In a DC motor, this part guides one carbon brush on to a 32 mm commutator and carries its current, 15.5 A at peak. The brush is 4 mm round the commutator, 8 mm along the shaft and 12 mm long. Behind it come a spring and a 0.6 mm contact disc, which is pressed on to the part's outer end 36.9 mm from the shaft's axis. An insulating holder is moulded round it from a radius of 23 mm outward and must not let it slip. Nearer the shaft, a spring terminal, 11 mm inside when free, 3 mm wide and 0.4 mm thick, snaps on centred at a radius of 20.5 mm. Each motor has four, so 4,000 are made a year, and worn brushes are replaced from the outer end.

Brass C360 conducts well, turns and broaches cleanly, and lets carbon slide. I turn the box from 12 mm round, 19.4 mm long, so it starts at a radius of 17.5 mm, 1.5 mm clear of the commutator.

The brush way is 4.1 x 8.1 mm, which gives the brush 0.1 mm of play. It is broached from a 4.4 mm pilot hole; this is slightly wider than the slot, so it leaves two shallow hollows in the long sides. The outer mouth is chamfered on all sides to lead a new brush in.

Two grooves go round the outside, each 0.4 mm deep. The one near the shaft is 3.2 mm wide and takes the terminal flush. The other is 3 mm wide and fills with moulding material, which locks the box endways. At the corners of the brush way, 1.06 mm of brass remains under the grooves. Current is no problem: 15.5 A over about 80 mm² of full section is 0.2 A/mm².

CAD program (build123d, mm):

```python
"""Brush box. z runs outward from its inner end, which lies 17.5 mm from the shaft's axis; x runs round the commutator, y along the shaft."""

import math
from types import SimpleNamespace
from build123d import *

LEAD_IN = 0.5  # widens the brush way's outer mouth on each side
CORE = SimpleNamespace(z=-42, d=61, bore=17, sheets=76, slots=21, span=5, skew=0.5, tooth=4.1, root=17.5, top=29.3, taper=0.2, mouth=2, split=25.15, liner=0.13, play=0.08, lining=0.24,
                       roof=0.3, straight=1.9, overhang=9.5, nose=2, head=(13.4, 20.6, 27.4), hub=10, stop=19)
COMMUTATOR = SimpleNamespace(z=-80.5, d=32, length=17, bars=CORE.slots, slit=0.6, undercut=0.7, hub_d=27, root=11.5, neck=1.2, foot=2.2, bore=15, bush=17.5,
                             end=1, nose=21, riser=36.4, riser_l=2.5, floor=16.8, wire=0.67)
BRUSH = SimpleNamespace(a=4, b=8, c=12, length=21.6, wire=0.25, turns=12, free=23.5, lead=1, track=COMMUTATOR.d / 2, inner=17.5, covered=23, outer=44.5,
                        box=12, pilot=4.4, pitch=1, holder=15, cap=6.8, nose=2.4, slot=(8, 1.5, 1.5))
BRUSH_PLAY = 0.1
CONTACT_T = 0.6
BOX_GROOVE_AT, BOX_GROOVE_W, BOX_GROOVE_DEPTH = 3, 3, 0.4  # keys the box into its holder
TERMINAL = SimpleNamespace(at=3, width=3, t=0.4, barrel=3, length=5, wire=2)  # wires of 1.3 mm2 in PTFE
TERMINAL_PLAY = 0.2


def outline(*corners):
    """A half section to revolve about z, from its (diameter, z) corners."""
    return Face(Wire.make_polygon([(d / 2, 0, z) for d, z in corners]))


def contact_r(brush):
    """How far from the shaft's axis the outer face of a new brush's contact disc lies."""
    return math.sqrt(brush.track**2 - brush.a**2 / 4) + brush.length


def box_length(brush):
    return round(contact_r(brush) - CONTACT_T - brush.inner, 1)


def terminal_groove(terminal):
    """Its two flanks, from the box's inner end; it is as deep as the terminal is thick."""
    return [terminal.at + way * (terminal.width + TERMINAL_PLAY) / 2 for way in (-1, 1)]


brush = BRUSH
terminal = TERMINAL

length, waist, seat = box_length(brush), brush.box - 2 * BOX_GROOVE_DEPTH, brush.box - 2 * terminal.t
near, far, (low, high) = length - BOX_GROOVE_AT, length - BOX_GROOVE_AT - BOX_GROOVE_W, terminal_groove(terminal)
across, along = brush.a + BRUSH_PLAY, brush.b + BRUSH_PLAY
with BuildPart() as box:
    revolve(outline((0, 0), (brush.box, 0), (brush.box, low), (seat, low), (seat, high), (brush.box, high),
                    (brush.box, far), (waist, far), (waist, near), (brush.box, near), (brush.box, length), (0, length)), Axis.Z)
    with BuildSketch():
        Rectangle(across, along)
        Circle(brush.pilot / 2)  # the broach's pilot hole
    extrude(amount=length, mode=Mode.SUBTRACT)
    with BuildSketch(Plane.XY.offset(length)):
        RectangleRounded(across + 2 * LEAD_IN, along + 2 * LEAD_IN, LEAD_IN)
    extrude(amount=-0.9 * LEAD_IN, taper=45, mode=Mode.SUBTRACT)  # leads a new brush in

result = box.part
```
